Cables and hoses of a laser cutter run side by side in four lanes at 26 mm pitch: motor cables, signal cables, hoses and an optical fibre. The thickest bundle measures 24 mm. At eleven places along the way they must be tied down, each lane by itself, so that one can be renewed without loosening the rest.

The part sits across the lanes on flat steel: troughs, covers, a post, a girder. These pieces are coated after welding. Datum: that surface, midway between the second and third lanes. At the narrowest place the walls to either side are 133 mm apart. In the shallowest trough, part and bundle together have 58 mm of height.

The fitter uses cable ties up to 8 mm wide and can reach the surface from above only. Some places ride on the gantry at 0.8 g. Allow 20 N on any lane, pulling away from the surface. At 300 machines a year that makes 3300 pieces.

The ties have to be threaded from above, so the part must stand clear of its surface. A small bridge does this: a strip of 2 mm DC01, 20 mm wide, laser-cut and bent down at both ends. It is 120 mm long and 20 high, and leaves 18 mm underneath for the tie to turn back up. Its two feet are welded on, and it is coated with the piece that carries it.

Each lane has a pair of slots 14 mm apart. A tie goes down through one, under the web and up through the other, so every lane opens separately. The slots are 10 mm long, for ties 8 wide, and 3 mm across.

Bundles and ties bear on the strip's laser-cut edges, which are drawn square. Left sharp, they would chafe cables and hoses on the moving gantry. All of them, the slots' too, are therefore brushed or tumbled to 0.2 to 0.5 mm before the strip is bent.

With the thickest bundle on top, the height is 20 + 24 = 44 mm, within the 58 available.

The weakest section is at an inner slot, where 10 mm of width remains. Simply supported, 20 N on that lane gives 7.8 x 66.5 = 519 N mm over 6.3 mm³, with the edges rounded by 0.5 mm, or about 82 MPa.

CAD program (build123d, mm):

```python
"""Tie bar."""

from build123d import *

def both(half):
    return (-half, half)


def about(middle, size):
    return (middle - size / 2, middle + size / 2)


SHEET = 2  # thickness of the strip; all its cut edges, the slots' too, are brushed or tumbled 0.2 to 0.5, and drawn square
TIE_BAR, TIE_SLOT, LANES = (120, 20, 20), (3, 10), (-39, -13, 13, 39)  # lanes of motor cables, signal cables, hoses and fibre
UP = (0, 0, 1)
RIGHT = (1, 0, 0)
REAR = (0, 1, 0)
CUT = Mode.SUBTRACT
FROM_FLOOR = (Align.CENTER, Align.CENTER, Align.MIN)


def profile(axis, at, points):
    plane = {"X": Plane.YZ.offset(at), "Y": Plane.XZ.offset(-at), "Z": Plane.XY.offset(at)}[axis]
    with BuildSketch(plane) as sketch:
        with BuildLine():
            Polyline(*[p[:2] for p in points], close=True)
        make_face()
        for u, v, radius in (p for p in points if len(p) == 3):
            fillet(sketch.vertices().sort_by_distance((u, v, 0))[0], radius)
    return sketch.sketch


def prism(axis, points, span, mode=Mode.ADD):
    extrude(profile(axis, min(span), points), amount=max(span) - min(span), dir={"X": RIGHT, "Y": REAR, "Z": UP}[axis], mode=mode)


def beside(path, by):
    """The path moved to its left."""
    normals = [Vector(a[1] - b[1], b[0] - a[0]).normalized() for a, b in zip(path, path[1:])]
    mitres = [(m + n) / (1 + m.dot(n)) for m, n in zip(normals[:1] + normals, normals + normals[-1:])]
    return [(p[0] + by * m.X, p[1] + by * m.Y) for p, m in zip(path, mitres)]


def folded(axis, path, span, t=SHEET):
    """Bent sheet that lies to the left of the path. Bends have an inner radius of t, unless the corner gives its outer one."""
    near, far = [p[:2] for p in path], beside(path, t)
    for k, (a, b, c) in enumerate(zip(path, path[1:], path[2:]), 1):
        outer = b[2] if len(b) == 3 else 2 * t
        turns_left = (b[0] - a[0]) * (c[1] - b[1]) > (b[1] - a[1]) * (c[0] - b[0])
        near[k] += (outer if turns_left else outer - t,)
        far[k] += (outer - t if turns_left else outer,)
    prism(axis, near + far[::-1], span)


def tie_slots(centres, span, along="Y"):
    """A cable tie goes through two of them and round the bundle that lies between."""
    with Locations(*[(x, y, span[0]) for x, y in centres]):
        Box(*TIE_SLOT[::1 if along == "Y" else -1], span[1] - span[0], align=FROM_FLOOR, mode=CUT)


long, wide, high = TIE_BAR
with BuildPart() as bar:
    folded("Y", [(long / 2, 0), (long / 2, high), (-long / 2, high), (-long / 2, 0)], both(wide / 2))
    tie_slots([(x, 0) for lane in LANES for x in about(lane, 14)], (high - SHEET, high))

result = bar.part
```
